Where a therapy arm's first link hangs from its beam, one piece round the pivot must limit the swing and let the therapist lock it. Datum: the pivot axis and the beam's underside.

- Beam: 56 mm wide with a round nose; M3 screws from below, on a radius of 24 mm.
- A 23 mm spindle passes through.
- The link's top is 19 mm below the beam. A 6 mm pin stands 6 mm out of it, 24.5 mm from the axis, opposite the link's direction.
- Swing allowed: 60° to 151° from straight ahead, to the right or to the left. A separate stop takes the load at 150°, so the 151° end is only a backup. The pin is pulled down to change sides.
- Lock: one M10 × 1 plunger per side, 41 mm from the axis and square to the beam. Its nose is 8 mm long and its body is 12 mm across and 12 mm high. It drops a pin into the link.
- Worst load: 90 N m about the axis.
- 200 a year.

The collar fills the gap between beam and link: 18 mm high, with 1 mm left for running clearance. I mill it from 6061 in two set-ups and anodise it. The bore is 24 mm, clear of the spindle.

Two arc slots in the underside, 6.5 mm wide and 5.5 mm deep, let the pin travel and stop it at their ends. At 24.5 mm, 90 N m is 3.7 kN. On about 28 mm² of slot wall that is some 130 MPa, roughly half the metal's yield.

The slots use up the sides of the screw circle. The five countersunk M3 screws therefore sit in what is left, one in front and four behind. Together they carry the pin's 3.7 kN in shear.

The plungers go in two ears, only 8 mm thick and level with the underside. That matches the plunger's nose. The body stands 7 mm outside the beam's flank, where fingers can reach the ring.

CAD program (CadQuery, mm):

```python
"""Lock collar. The origin is on the pivot axis at the collar's underside, 18 below the beam's underside; x points straight ahead, z up."""

import math
import cadquery as cq

FOLLOW_YAWS = (-150, -60)  # of the link from straight ahead, on the right: from the separate stop to the end of the collar's slot
CLEARANCE = {3: 3.4, 4: 4.5, 5: 5.5, 6: 6.6, 8: 9}
EDGE = 1
COLLAR_H = 18
COLLAR_D = 59
EAR_T = 8
EAR_R = 41
EAR_D = 20
SHANK_D = 23
NOSE_BOLT_R = 24
FOLLOW_STOP_R = 24.5
COLLAR_BOLT_ANGLES, FOLLOW_OVERRUN = (0, 144, 168, 192, 216), 1  # the slot's end at 151 degrees backs up the separate stop at 150
STOP_PIN_D = 6
STOP_SLOT_DEPTH = 5.5
DOWN = (0, 0, -1)
AFT = (-1, 0, 0)


def sin(degrees):
    return math.sin(math.radians(degrees))


def cos(degrees):
    return math.cos(math.radians(degrees))


def polar(radius, angle):
    return radius * cos(angle), radius * sin(angle)


UNDERSIDE = cq.Plane((0, 0, 0), AFT, DOWN)  # angles on it count from straight aft
COLLAR_BOLTS = [polar(NOSE_BOLT_R, 180 - angle) for angle in COLLAR_BOLT_ANGLES]


def stop_slot(radius, start, end, pin, depth):
    """An arc slot whose ends stop a pin at the two angles."""
    play = math.degrees(0.25 / radius)
    start, end = start + play, end - play
    inner, outer = radius - (pin + 0.5) / 2, radius + (pin + 0.5) / 2
    return (
        cq.Workplane(UNDERSIDE)
        .moveTo(*polar(inner, start))
        .threePointArc(polar(inner, (start + end) / 2), polar(inner, end))
        .tangentArcPoint(polar(outer, end), relative=False)
        .threePointArc(polar(outer, (start + end) / 2), polar(outer, start))
        .tangentArcPoint(polar(inner, start), relative=False)
        .close()
        .extrude(-depth)
    )


part = (
    cq.Workplane("XY")
    .circle(COLLAR_D / 2)
    .extrude(EAR_T)
    .union(cq.Workplane("XY").slot2D(2 * EAR_R + EAR_D, EAR_D, 90).extrude(EAR_T))
    .edges("|Z")
    .edges(cq.selectors.BoxSelector((-EAR_D, -COLLAR_D / 2, 0), (EAR_D, COLLAR_D / 2, EAR_T)))
    .fillet(7)
    .union(cq.Workplane("XY").circle(COLLAR_D / 2 - EDGE).extrude(COLLAR_H))
)

part = (
    part.copyWorkplane(cq.Workplane(UNDERSIDE))
    .pushPoints([(0, 0)])
    .hole(SHANK_D + 1)
    .pushPoints([(0, -EAR_R), (0, EAR_R)])
    .hole(10)  # M10 x 1 plunger
    .pushPoints(COLLAR_BOLTS)
    .cskHole(CLEARANCE[3], 2.24 * 3, 90)  # ISO 10642
)

for hand in (1, -1):
    start, end = sorted(hand * yaw for yaw in (FOLLOW_YAWS[0] - FOLLOW_OVERRUN, FOLLOW_YAWS[1]))
    part = part.cut(stop_slot(FOLLOW_STOP_R, start, end, STOP_PIN_D, STOP_SLOT_DEPTH))

result = part
```
